This panel closes the back of a small wooden desk box, 80 mm long and 68 mm high outside, and is in full view. Datum: its centre, seen from outside, x to the right, z up.

The lid, floor and two end boards are 4 mm thick and overlap its edges. Each has a recess for it at mid-edge: 20.15 mm wide and 4 deep in the lid, 20.6 wide and 4.3 deep in the floor, 16.15 high and 4 deep in the ends. Lid and ends have 1 mm pin holes, 2 mm in from the outer face, at x = ±18 and ±34 and at z = ±15. An inner wall 3 mm thick meets it at x = -19 and reaches 0.8 mm past its inner face.

A cell carrier lies against the inside, with M3 threads at (-3.5, 19) and (3.5, -19). It hangs about 80 g on this panel and must come off with a screwdriver. Indoor use, 400 a year.

The panel has to locate six neighbours and still look like a plain board. I laser-cut it from 4 mm walnut, which fills the recesses flush. The body is 72 × 60 mm, with tabs 20 mm wide at top and bottom and 16 mm high at the ends, so the recesses leave 0.15 mm of play for glue, and 0.6 mm at the loose floor.

A groove 3.2 mm wide and 1 mm deep takes the inner wall with 0.2 mm to spare each way. It runs the full height, so one straight cut does it.

Eight pilots of 0.8 mm, 6.5 mm deep, go into the edges opposite the pin holes and keep the pins from splitting the board.

The two carrier screws weigh on the look. Their 3.4 mm holes are countersunk to 6.4 mm, so a 5.5 mm head sits 0.45 mm below the face. The 80 g is under 1 N and asks for nothing more. Outer edges are eased by 0.4 mm, and the face is oiled.

The model, in CadQuery:

```python
"""Back panel, lying with its inner face on z = 0 and its outer face up: x runs to the right as seen from outside, and the panel's height runs along y."""

import cadquery as cq

LENGTH = 80
HEIGHT = 68
BOARD = 4
LONG_TAB = 20
UPRIGHT_TAB = 16
EASE = 0.4  # sanded off the outer edges
INNER_X = LENGTH / 2 - BOARD
INNER_Z = HEIGHT / 2 - BOARD
PIN_PILOT, PIN_PILOT_DEPTH = 0.8, 6.5
LONG_EDGE_PINS = (-34, -18, 18, 34)
UPRIGHT_PINS = (-15, 15)
SUPPORT = 3
SUPPORT_X = 17.5
HOUSING = 1
HOUSING_PLAY = 0.2
BACK_SCREWS = [(3.5, 19), (-3.5, -19)]  # across and up from the panel's centre, seen from inside the box; the holes below take -x
BACK_SINK = 6.4
BACK_SCREW_HOLE = 3.4
LOW = (True, True, False)
SIDES = (-1, 1)


def pilot(d, depth):
    """A drilled hole from the origin down, with the drill's point."""
    return (
        cq.Workplane("XZ")
        .polyline([(0, 0), (d / 2, 0), (d / 2, -depth), (0, -depth - 0.3 * d)])
        .close()
        .revolve(360, (0, 0), (0, 1))
    )


def long_pilots():
    """The mouths of the pin holes in a long panel's edges."""
    top = [cq.Location((x, INNER_Z, BOARD / 2), (-90, 0, 0)) for x in LONG_EDGE_PINS]
    return top + [
        cq.Location((side * INNER_X, z, BOARD / 2), (0, side * 90, 0)) for z in UPRIGHT_PINS for side in SIDES
    ]


def long_panel(housing_x):
    panel = (
        cq.Workplane("XY")
        .box(2 * INNER_X, 2 * INNER_Z, BOARD, centered=LOW)
        .union(cq.Workplane("XY").box(LONG_TAB, HEIGHT, BOARD, centered=LOW))
        .union(cq.Workplane("XY").box(LENGTH, UPRIGHT_TAB, BOARD, centered=LOW))
        .faces(">Z")
        .edges("<X or >X or <Y or >Y")
        .fillet(EASE)
    )
    # housing for the bulkhead
    housing = cq.Workplane("XY").box(SUPPORT + HOUSING_PLAY, HEIGHT, HOUSING, centered=LOW)
    panel = panel.cut(housing.translate((housing_x, 0, 0)))
    pin_hole = pilot(PIN_PILOT, PIN_PILOT_DEPTH).val()
    for mouth in long_pilots():
        panel = panel.cut(cq.Workplane(obj=pin_hole.moved(mouth)))
    return panel


result = (
    long_panel(-SUPPORT_X - SUPPORT / 2)
    .faces(">Z")
    .workplane(origin=(0, 0, BOARD))
    .pushPoints([(-x, z) for x, z in BACK_SCREWS])
    .cskHole(BACK_SCREW_HOLE, BACK_SINK, 90)
)
```
